The wearer's stump sits in this socket, which passes his weight to a metal adapter below. Heights are from its lower edge, in mm.

- Limb: shape and trim line come from the wearer's fitting. Rear edge at 136, outer wing 223, inner wing 208, front dip 171. The tendon under the kneecap takes load at 151.
- Adapter: flange 61.5 diameter, top face at 16, enters from below.
- Anchor: a disc 80 diameter, from 28 to 34, bonded in from above. Its cross, with a 35 hub and four arms 12 wide reaching 31.5 out, passes down to the flange and takes all screw preload.
- Loads while walking: 950 N down, 275 N across, 5.5 N m of twist, up to 140 N m of bending.
- Sweat inside; skin-coloured outside.
- 50 a year, each to its own limb.

No two limbs match, so a mould would serve once. I print the socket in PA12 powder, brim up, from the limb's radii with the wall added, then sand and paint it. The program's table holds the outside: the limb's own radii, entered there, would make the socket at least 4.5 mm too tight all round.

The wall is 4.5 mm and thickens smoothly to 8.5 at the floor, where the load gathers. Below the flange it runs out to 0.95 at the lower edge, which carries no load but wants light sanding. As a ring some 120 mm across and 5 thick, it bends at about 3 MPa under 140 N m. The brim is a full half-round, kind to skin. Set on top of the trim line, its crown would stand 2.3 mm too high, so the program ends the wall half its thickness lower, and BRIM takes the fitting's own heights, plus 391 because it counts from the floor under the foot. At height 151 a smooth bar stands 8 mm inward, so that the tendon carries its share. On the bar's upper and lower slopes the wall thins to about 3.4 mm.

The floor is an 11.7 mm web between two pockets: one below for the flange, one above for the disc, both with 0.3 mm of play a side for printing. The cross passes through an opening of its own shape, so the nylon keys the anchor against twist without lying under its screws. The web ends at height 27.7, 0.3 mm below the disc. Were it as high as the 12 mm cross, a web printed 0.2 too thick would hold the cross off the flange and take the preload. With the play, the cross lands first and adhesive beds the disc out to its rim. The screws are drawn up on the adapter before the adhesive sets, so that web and cross both stand on the flange.

CAD program (build123d, mm):

```python
"""Socket. The tables' z and the names in _Z count from the floor under the foot; the finished solid has z = 0 at its lower edge."""

import math
from build123d import *

ADAPTER_Z = 349  # lower end of the adapter
SOCKET_Z = 391  # lower edge of the socket
HOLE_SQUARE = 36
FLANGE_D = 61.5
FLANGE_T = 9
SKIRT_H = 7
COLLAR_H = SOCKET_Z - ADAPTER_Z
FLANGE_AT = COLLAR_H + SKIRT_H
ANCHOR_D = 80
ANCHOR_T = 6
POCKET_CORNER = 1.5
CROSS_H, CROSS_HUB_D, CROSS_ARM_W, CROSS_BLEND = 12, 35, 12, 5  # the anchor's cross reaches through the socket's floor and stands on the adapter
PRINT_PLAY = 0.3
ANCHOR_Z = ADAPTER_Z + FLANGE_AT + FLANGE_T
SOCKET_FLOOR = ANCHOR_Z + CROSS_H + ANCHOR_T
SOCKET_WALL = 4.5
BOWL_T, BOWL_H = 4, 16  # the wall thickens by so much toward the floor, over about this height
SOCKET_ROWS = [  # z, then the outside's radius (the limb's plus the wall) at 0 (rear), 45, 90 (outer side), 135, 180 (front), 225, 270 and 315 degrees
    (SOCKET_Z, 32, 32, 32, 32, 32, 32, 32, 32),
    (406, 42, 42, 42, 43, 45, 46, 44, 42),
    (422, 51, 53, 53, 55, 57, 58, 55, 52),
    (438, 57, 62, 62, 63, 66, 67, 63, 61),
    (455, 61, 67, 67, 68, 72, 73, 69, 68),
    (480, 63, 69, 70, 71, 76, 78, 73, 73),
    (510, 63, 69, 70, 73, 79, 82, 76, 76),
    (540, 63, 70, 71, 74, 80, 83, 77, 77),
    (580, 65, 72, 73, 74, 79, 83, 77, 77),
    (620, 65, 72, 71, 73, 78, 81, 75, 75),
]
BRIM = [(0, 527), (18, 527), (31, 533), (45, 555), (58, 580), (75, 602), (105, 614), (125, 608), (146, 588), (165, 570), (182, 562),
        (198, 569), (215, 589), (232, 599), (250, 596), (264, 586), (281, 564), (293, 544), (305, 533), (320, 528), (340, 527)]  # angle, z
BAR_Z, BAR_AT, BAR_DEPTH, BAR_SPREAD, BAR_HEIGHT = 542, 175, 8, 21, 8  # the bar that bears on the patellar tendon


def rounded(corners):
    """A face in the XY plane from corners (x, y) or (x, y, radius)."""
    points, ends = [Vector(c[0], c[1]) for c in corners], []
    for k, (p, c) in enumerate(zip(points, corners)):
        a, b, r = (points[k - 1] - p).normalized(), (points[(k + 1) % len(points)] - p).normalized(), c[2] if len(c) > 2 else 0
        half = math.acos(a.dot(b)) / 2
        ends.append((p + a * (r / math.tan(half)), p + (a + b).normalized() * (r / math.sin(half) - r), p + b * (r / math.tan(half))) if r else (p, None, p))
    edges = []
    for (start, middle, end), (following, _, _) in zip(ends, ends[1:] + ends[:1]):
        edges += [Edge.make_three_point_arc(start, middle, end)] if middle else []
        edges += [Edge.make_line(end, following)] if (following - end).length > 1e-5 else []
    face = Face(Wire(edges))
    return face if face.normal_at().Z > 0 else -face


def turned(corners):
    """Revolves a half section of corners (radius, z) about Z."""
    return Solid.revolve(Plane.XZ * rounded(corners), 360, Axis.Z)


def spline(knots, values, period=None):
    """The cubic spline through values at knots, as a function; with a period it closes."""
    if period:
        knots, values = [k + turn for turn in (-period, 0, period) for k in knots], list(values) * 3
    h = [b - a for a, b in zip(knots, knots[1:])]
    d = [(b - a) / step for a, b, step in zip(values, values[1:], h)]
    m = d + d[-1:]
    for _ in range(16):
        m[0], m[-1] = (3 * d[0] - m[1]) / 2, (3 * d[-1] - m[-2]) / 2
        for i in range(1, len(h)):
            m[i] = (h[i] * (3 * d[i - 1] - m[i - 1]) + h[i - 1] * (3 * d[i] - m[i + 1])) / (2 * (h[i - 1] + h[i]))

    def value(at):
        i = max(0, min(sum(k <= at for k in knots) - 1, len(h) - 1))
        t = (at - knots[i]) / h[i]
        return (1 + 2 * t) * (1 - t) ** 2 * values[i] + t * t * (3 - 2 * t) * values[i + 1] + h[i] * t * (1 - t) * ((1 - t) * m[i] - t * m[i + 1])

    return value


def ring(row, places):
    """A closed outline through points, as two tangent splines; their unequal pace keeps a loft from turning it."""
    m = len(row) // 2
    first, middle = (row[1] - row[-1]) / (places[1] + places[-1] - places[-2]), (row[m + 1] - row[m - 1]) / (places[m + 1] - places[m - 1])
    return Wire([Edge.make_spline(row[:m + 1], [first, middle], parameters=places[:m + 1], scale=False),
                 Edge.make_spline(row[m:] + row[:1], [middle / 2, first / 2], parameters=[2 * t for t in places[m:]], scale=False)])


def lofted(bands, places):
    """The solid within bands of rings that follow each other, closed flat at the first and the last ring."""
    wires = [[ring(row, places) for row in band] for band in bands]
    return Solid(Shell([Face(wires[0][0]), *(face for band in wires for face in Shell.make_loft(band).faces()), Face(wires[-1][-1])])).fix()


def cup(outside, inside, places):
    """A cup from its outer and inner bands of rings, each from the bottom up, with a half-round rim."""
    *_, below, top = outside[-1]
    rim = [[(a + b) / 2 + (a - b) / 2 * math.cos(t) + (a - c).normalized() * ((a - b).length / 2 * math.sin(t)) for a, b, c in zip(top, inside[-1][-1], below)]
           for t in (k * math.pi / 4 for k in range(5))]
    return lofted([*outside, rim, *(band[::-1] for band in inside[::-1])], places)


CROSS_R = HOLE_SQUARE / math.sqrt(2) + CROSS_ARM_W / 2


def anchor_cross(play=0):
    with BuildSketch() as sketch:
        Circle(CROSS_HUB_D / 2 + play)
        for angle in (45, 135):
            SlotOverall(2 * (CROSS_R + play), CROSS_ARM_W + 2 * play, rotation=angle)
        fillet([v for v in sketch.vertices() if math.hypot(v.X, v.Y) < CROSS_HUB_D / 2 + 1 and abs(v.Y) > 1], CROSS_BLEND - play)
    return sketch.face()


angles = range(0, 360, 6)
rows = [spline(range(0, 360, 45), row[1:], 360) for row in SOCKET_ROWS]
upward = {a: spline([row[0] for row in SOCKET_ROWS], [row(a) for row in rows]) for a in angles}
trim_line = spline(*zip(*BRIM), 360)
brim = lambda a: trim_line(a) - SOCKET_WALL / 2  # the half-round's crown then lies on the trim line

def point(a, z, depth):
    bar = BAR_DEPTH * math.exp(-(((a - BAR_AT) / BAR_SPREAD) ** 4) - ((z - BAR_Z) / BAR_HEIGHT) ** 2)
    r = upward[a](z) - bar - depth(z) * math.hypot(1, (upward[a](z + 1) - upward[a](z - 1)) / 2)
    return Vector(r * math.cos(math.radians(a)), r * math.sin(math.radians(a)), z - SOCKET_Z)

wall = lambda z0, depth: [[point(a, z0 + (brim(a) - z0) * k / 30, depth) for a in angles] for k in range(31)]
pocket = lambda d, floor, mouth: turned([(0, floor), (d / 2 + PRINT_PLAY, floor, POCKET_CORNER), (d / 2 + PRINT_PLAY, mouth), (0, mouth)])
seat, floor = ANCHOR_Z - SOCKET_Z, SOCKET_FLOOR - SOCKET_Z
with BuildPart() as part:
    add(cup([wall(SOCKET_Z, lambda z: 0)], [wall(SOCKET_FLOOR, lambda z: SOCKET_WALL + BOWL_T * math.exp((SOCKET_FLOOR - z) / BOWL_H))], [*angles, 360]))
    # The web between the pockets is lower than the anchor's cross, so that the cross lands on the flange first and adhesive beds the disc
    add([pocket(FLANGE_D, seat, 0), pocket(ANCHOR_D, seat + CROSS_H - PRINT_PLAY, floor)], mode=Mode.SUBTRACT)
    extrude(Pos(0, 0, seat - POCKET_CORNER) * anchor_cross(PRINT_PLAY), floor - seat, mode=Mode.SUBTRACT)

result = part.part
```
